Current of 1600 A enters the middle pole of a circuit breaker through this piece, which joins the customer's busbar to the fixed contact and also leads heat out; the whole breaker may lose 170 W. Taking the pole's centre plane, the bar's mid-height and the casing's rear face as datum, a silver contact pad is brazed on 66 mm in front, where a row of fingers 58 wide presses with 616 N; an arc horn sits on top with two M4 screws at ±5, 55.5 in front; clamp lips 8 wide and 2 thick lock it above and below, directly behind the casing; and the busbar has four M10 holes in a row at 20 mm pitch, 24 behind. The next phases' live parts begin 55 to each side, 14 mm of air must remain, fitters may push the busbar end sideways with 2 kN, and 3,000 pieces are needed a year.

Low loss decides material and section. Electrolytic copper, 58 × 25, carries 1600/1450 = 1.1 A/mm² and loses 1600² × 0.0172 × 0.102/1450 = 3 W over its 102 mm. The 58 matches the row of fingers, so each one has contact pad and copper straight behind it.

At the rear the bar widens to a palm of 80 × 26. The outer holes then keep 4.7 mm of copper beside them, and 15 mm of air remains to the next phase. The holes are 10.5, and both faces of the palm are knurled.

Grooves 8 wide and 2 deep take the clamps. They leave 21 mm of thickness, where the 2 kN push gives 2000 × 24/(21 × 58²/6) = 4 MPa, very little even for soft copper.

It is milled from drawn bar. Bar and palm share one thickness, which the drawn bar already has. Silver plating keeps the bolted joint's resistance low.

The part in build123d (millimetres):

```python
"""Upper terminal. x = 0 is the pole's centre plane and z = 0 the bar's mid-height; y runs to the rear, with the casing's rear face at y = 226."""

import functools
import math
from build123d import *

CUT = Mode.SUBTRACT
SIDES = (-1, 1)


def polar(r, angle, centre=(0, 0)):
    return centre[0] + r * math.cos(math.radians(angle)), centre[1] + r * math.sin(math.radians(angle))


def heading(a, b):
    return math.degrees(math.atan2(b[1] - a[1], b[0] - a[0]))


def wide(size, middle=0):
    return middle - size / 2, middle + size / 2


CASE_BACK = 226
BAR_T = 25
UPPER_W = 58
UPPER_FRONT = 160
PALM_W, PALM_Y = 80, (236, 262)
PALM_HOLE, PALM_HOLE_PITCH, PALM_HOLE_Y = 10.5, 20, 250  # four holes for M10 bolts or lugs
PALM_FILLET, PALM_CORNER, KNURL_PITCH, KNURL_DEPTH = 5.2, 0.5, 4, 0.2
CLAMP_T = 2
CLAMP_LIP = 8
HORN_SCREW_Y = 170.5
HORN_THREAD = 11
HORN_SCREWS = [(s * 5, HORN_SCREW_Y) for s in SIDES]


def closed(arcs):
    """A face from corners given as (start, middle, end) of an arc, or one point, joined by lines."""
    edges = []
    for arc, following in zip(arcs, arcs[1:] + arcs[:1]):
        if len(arc) == 3:
            edges.append(Edge.make_three_point_arc(*arc))
        if math.dist(arc[-1], following[0]) > 1e-6:
            edges.append(Edge.make_line(arc[-1], following[0]))
    face = Face(Wire(edges))
    return face if face.normal_at().Z > 0 else closed([arc[::-1] for arc in arcs[::-1]])


def rounded(*corners):
    """A polygon of (u, v) or (u, v, radius) corners."""
    arcs = []
    for k, corner in enumerate(corners):
        point, r = corner[:2], sum(corner[2:])
        come, go = heading(corners[k - 1], point), heading(point, corners[(k + 1) % len(corners)])
        bend = (go - come + 180) % 360 - 180
        start = polar(-r * math.tan(math.radians(abs(bend) / 2)), come, point)
        inward = come + math.copysign(90, bend)
        arcs.append([polar(-r, inward + bend * f, polar(r, inward, start)) for f in (0, 0.5, 1)] if r else [point])
    return closed(arcs)


def rect(us, vs, r=0):
    return rounded((us[0], vs[0], r), (us[1], vs[0], r), (us[1], vs[1], r), (us[0], vs[1], r))


def handed(s, a, b):
    return s * a, s * b


def prism(axis, faces, start, end, draft=0, mode=Mode.ADD):
    """Extrudes sections along x (drawn in y, z), y (x, z) or z (x, y); with draft they narrow toward the end."""
    plane = {"x": Plane.YZ.offset(start), "y": Plane.XZ.offset(-start), "z": Plane.XY.offset(start)}[axis]
    length = (start - end) if axis == "y" else (end - start)
    solids = []
    for face in faces if isinstance(faces, list) else [faces]:
        solid = Solid.extrude_taper(face, (0, 0, abs(length)), draft) if draft else Solid.extrude(face, (0, 0, abs(length)))
        solids.append((solid if length > 0 else solid.mirror(Plane.XY)).moved(plane.location))
    add(solids, mode=mode)


def discs(d, *centres):
    return [Face(Wire.make_circle(d / 2, Plane((*centre, 0)))) for centre in centres]


UP = (0, 0, 1)


def knurl_lines(overrun=0):
    """The two ends of each groove of a palm's diamond knurl, about the palm's middle."""
    half = (PALM_Y[1] - PALM_Y[0]) / 2
    count = round((PALM_W / 2 + half) / KNURL_PITCH)
    return [[[((k + 0.5) * KNURL_PITCH + end * hand * (half + overrun), end * (half + overrun)) for end in SIDES] for k in range(-count, count)] for hand in SIDES]


@functools.cache
def knurled_palm():
    vee = rounded((0, -KNURL_DEPTH), (2 * KNURL_DEPTH, KNURL_DEPTH), (-2 * KNURL_DEPTH, KNURL_DEPTH))
    with BuildPart() as palm:
        prism("z", rect(wide(PALM_W), PALM_Y, PALM_CORNER), 0, BAR_T / 2)
        for lines in knurl_lines(overrun=1):
            ends = [[Vector(x, y + sum(PALM_Y) / 2, BAR_T / 2) for x, y in line] for line in lines]
            add([Solid.extrude(Plane(a, x_dir=Vector(UP).cross(b - a), z_dir=b - a) * vee, b - a) for a, b in ends], mode=CUT)
        with Locations((0, PALM_HOLE_Y)), GridLocations(PALM_HOLE_PITCH, 0, 4, 1):
            Cylinder(PALM_HOLE / 2, 2 * BAR_T, mode=CUT)
        mirror(about=Plane.XY)
    return palm.part


def terminal_outline(width, front, offset):
    half = [[(s * width / 2, front), (s * width / 2, PALM_Y[0], PALM_FILLET), *[(offset + s * PALM_W / 2, y, PALM_CORNER) for y in PALM_Y]] for s in SIDES]
    return rounded(*half[0], *half[1][::-1])


def terminal_bar(width, front, offset):
    """The bar up to its palm, about its middle plane, with the grooves that the clamps sit in."""
    prism("z", terminal_outline(width, front, offset), *wide(BAR_T))
    split(bisect_by=Plane.XZ.offset(-PALM_Y[0]))
    prism("x", [rect((CASE_BACK, CASE_BACK + CLAMP_LIP), handed(s, BAR_T / 2 - CLAMP_T, BAR_T)) for s in SIDES], *wide(PALM_W), mode=CUT)


offset = 0

with BuildPart() as terminal:
    terminal_bar(UPPER_W, UPPER_FRONT, offset)
    prism("z", discs(4, *HORN_SCREWS), BAR_T / 2, BAR_T / 2 - HORN_THREAD, mode=CUT)
    with Locations((offset, 0)):
        add(knurled_palm())

result = terminal.part
```
